Design the edge piece that joins a side wall to the lid or floor along the 800 mm edges of a rover's case. There are four such edges, so 8 a year, and one piece should serve them all.

Corner blocks take up 46 mm at each end. Panels are 2 thick and lie flush with the outside; their edges stop 8.25 from the case's outer edge. Their M3 screws sit 15 from that edge. Measured from the middle of the length, they are at:
- side wall: 0, ±120, ±240
- floor: ±160, ±260, and ±95, where screws also hold the case to the chassis
- lids: ±95 and 260, and a hatch strap at −260

In a 4 g bump each of the four chassis screws holds up to 350 N. People lift and lean over the case, so the outer edge must be kind to hands.

One section runs the whole length and only the holes differ, so the rail is sawn from a 6063-T6 edge extrusion, drilled and tapped.

The length is 800 − 2 × 46 − 2 × 0.25 = 707.5, which leaves a quarter millimetre at each corner block. The outside shows two 8 mm faces that meet in a 6 mm radius. Behind them a rebate, 2 deep, takes each panel flush with a 0.25 seam.

The two legs under the panels are 4 thick and reach 22 from the outer edge, so the screws at 15 have metal all round. Four millimetres give M3 eight turns. At 350 N the thread's shear, over about π × 3 × 4 × 0.75 = 28 mm², is 12 MPa.

The lid and floor patterns are merged into one row at ±95, ±160 and ±260. Some holes stay empty, but any rail fits any of the four edges.

The part in CadQuery (millimetres):

```python
"""Long rail."""

import cadquery as cq


def both(values):
    return sorted({s * v for v in values for s in (-1, 1)})


CASE_W = 610
CASE_L = 800
CASE_H = 265
SCREW_LINE, MIDDLE_SCREW_Y = 15, 95  # of the case's rails
SKIN, RIM_W, RIM_R, RAIL_W, RAIL_T, SEAM = 2, 8, 6, 22, 4, 0.25
CORNER_LEG = 46
CORNER_H = 32
LONG_WALL = both((0, 120, 240))
CROSS_WALL = both((0, 130))
LID_SIDE = (-MIDDLE_SCREW_Y, MIDDLE_SCREW_Y, 260)
HATCH_SCREWS = both((0, 205))
RAILS = {"long": (CASE_L - 2 * (CORNER_LEG + SEAM), LONG_WALL, both(LID_SIDE + (160,))),
         "cross": (CASE_W - 2 * (CORNER_LEG + SEAM), CROSS_WALL, both(CROSS_WALL + HATCH_SCREWS)),
         "post": (CASE_H - 2 * (CORNER_H + SEAM), [0], [0])}  # length, holes for the wall, holes for the lid or floor
RAIL_IN = SKIN + RAIL_T


def rail(length, wall_holes, lid_holes):
    """Along z; the wall lies on its x = 0 side, the lid or floor on its y = 0 side."""
    bar = (
        cq.Workplane("XY")
        .moveTo(RIM_W, 0)
        .lineTo(RIM_W, SKIN)
        .lineTo(RAIL_W, SKIN)
        .lineTo(RAIL_W, RAIL_IN)
        .lineTo(RAIL_IN + 2, RAIL_IN)
        .tangentArcPoint((RAIL_IN, RAIL_IN + 2), relative=False)
        .lineTo(RAIL_IN, RAIL_W)
        .lineTo(SKIN, RAIL_W)
        .lineTo(SKIN, RIM_W)
        .lineTo(0, RIM_W)
        .lineTo(0, RIM_R)
        .tangentArcPoint((RIM_R, 0), relative=False)
        .close()
        .extrude(length / 2, both=True)
    )
    wall_drills = (
        cq.Workplane("YZ", origin=(RAIL_IN, 0, 0))
        .pushPoints([(SCREW_LINE, z) for z in wall_holes])
        .circle(3 / 2)
        .extrude(-RAIL_T)
    )
    lid_drills = (
        cq.Workplane("XZ", origin=(0, SKIN, 0))
        .pushPoints([(SCREW_LINE, z) for z in lid_holes])
        .circle(3 / 2)
        .extrude(-RAIL_T)
    )
    return bar.cut(wall_drills).cut(lid_drills)


result = rail(*RAILS["long"])
```
